A press-on tyre has to be joined to a hub reducer on a heavy driverless carrier. The tyre is 152 mm wide, on a steel band 8 mm thick with a free bore of 266.4 mm. The reducer's drum is 210 mm across, with a flange 256 mm across and 14 mm thick. The flange seats 50 mm from the tyre's mid-plane, and has eight holes for M10 screws on a 119 mm radius. The joint carries 31 kN of wheel load, briefly 62 kN at standstill, and 1,600 N m under braking. Tyres wear out and are pressed off and on again. We need 20 a year.

Tyre seat and drum bore have to run true to each other, so I turn the rim from S355. Over most of its width it is a ring about 28 mm thick, stiff enough to be pressed without going oval.

The outside is 266.78 mm, some 0.4 mm over the band's free bore, and its edges are chamfered 1 mm to start the tyre. The bore is turned to 210.12 mm, a little loose on the drum while the rim is bare. The tyre's band squeezes the rim with about 14 MPa, which closes the bore by 2 × 14 × 266.8² × 210 / (210,000 × (266.8² − 210²)) = 0.07 mm, to 210.05 mm: a close sliding fit once the tyre is on. A bore turned to 210.05 mm would close to 0.02 mm under the drum, and the rim with its tyre would slide neither on nor off. On the flange side I open it to 257 mm and 26 mm deep: the flange then sits inside the rim, and the tyre is still backed over its full 152 mm, though by a wall of only 5 mm there.

Eight blind M10 threads, 20 mm deep, take the flange screws. Braking puts 1,600 / 0.119 / 8 = 1.7 kN on each, which clamping friction carries.

The part in build123d (millimetres):

```python
"""Wheel rim."""

from functools import cache
from math import cos, radians, sin
from build123d import *

DOWN = (0, 0, -1)
PITCH = {3: 0.5, 4: 0.7, 5: 0.8, 6: 1, 8: 1.25, 10: 1.5, 12: 1.75, 14: 2, 16: 2}
TYRE_W = 152
RIM_D = 266.7
DRUM_D = 210
DRUM_FLANGE_D = 256
DRUM_BOLT_R = 119
DRUM_FLANGE_X = 50


def polar(r, angle):
    return r * cos(radians(angle)), r * sin(radians(angle))


def circle_of(r, count, start=0, z=0):
    return [(*polar(r, start + 360 * k / count), z) for k in range(count)]


def shifted(points, x=0, y=0, z=0):
    return [(p[0] + x, p[1] + y, p[2] + z) for p in points]


def facing(point, way):
    return Location(Plane(origin=point, z_dir=way))


def contour(plane, *corners):
    """A polygon; a third number rounds that corner."""
    if sum(a[0] * b[1] - a[1] * b[0] for a, b in zip(corners, corners[1:] + corners[:1])) < 0:
        corners = corners[::-1]
    with BuildSketch(plane) as sketch:
        Polygon(*[c[:2] for c in corners], align=None)
        for u, v, radius in (c for c in corners if len(c) > 2):
            fillet(sketch.vertices().sort_by_distance((u, v, 0))[0], radius)
    return sketch.sketch


def stud(points, way, d, length, mode=Mode.ADD):
    with Locations(*[facing(p, way) for p in points]):
        Cylinder(d / 2, length, align=(Align.CENTER, Align.CENTER, Align.MIN), mode=mode)


def holes(points, way, d, depth):
    stud(points, way, d, depth, Mode.SUBTRACT)


def blind_threads(points, way, size, depth):
    holes(points, way, size, depth)
    holes(points, way, size - PITCH[size], depth + 3 * PITCH[size])


def turned(*profile):
    """Revolves (diameter, z) points about z."""
    revolve(contour(Plane.XZ, *[(p[0] / 2, *p[1:]) for p in profile]), Axis.Z)


DRUM_BOLTS = circle_of(DRUM_BOLT_R, 8)


@cache
def make_wheel_rim():
    d, bore, half = RIM_D + 0.08, DRUM_D + 0.12, TYRE_W / 2  # the pressed-on tyre closes the bore by 0.07
    with BuildPart() as rim:
        turned((bore, -half), (d - 2, -half), (d, 1 - half), (d, half - 1), (d - 2, half), (DRUM_FLANGE_D + 1, half), (DRUM_FLANGE_D + 1, DRUM_FLANGE_X),
               (bore + 2, DRUM_FLANGE_X), (bore, DRUM_FLANGE_X - 1))
        blind_threads(shifted(DRUM_BOLTS, z=DRUM_FLANGE_X), DOWN, 10, 20)
    return rim.part


result = make_wheel_rim()
```
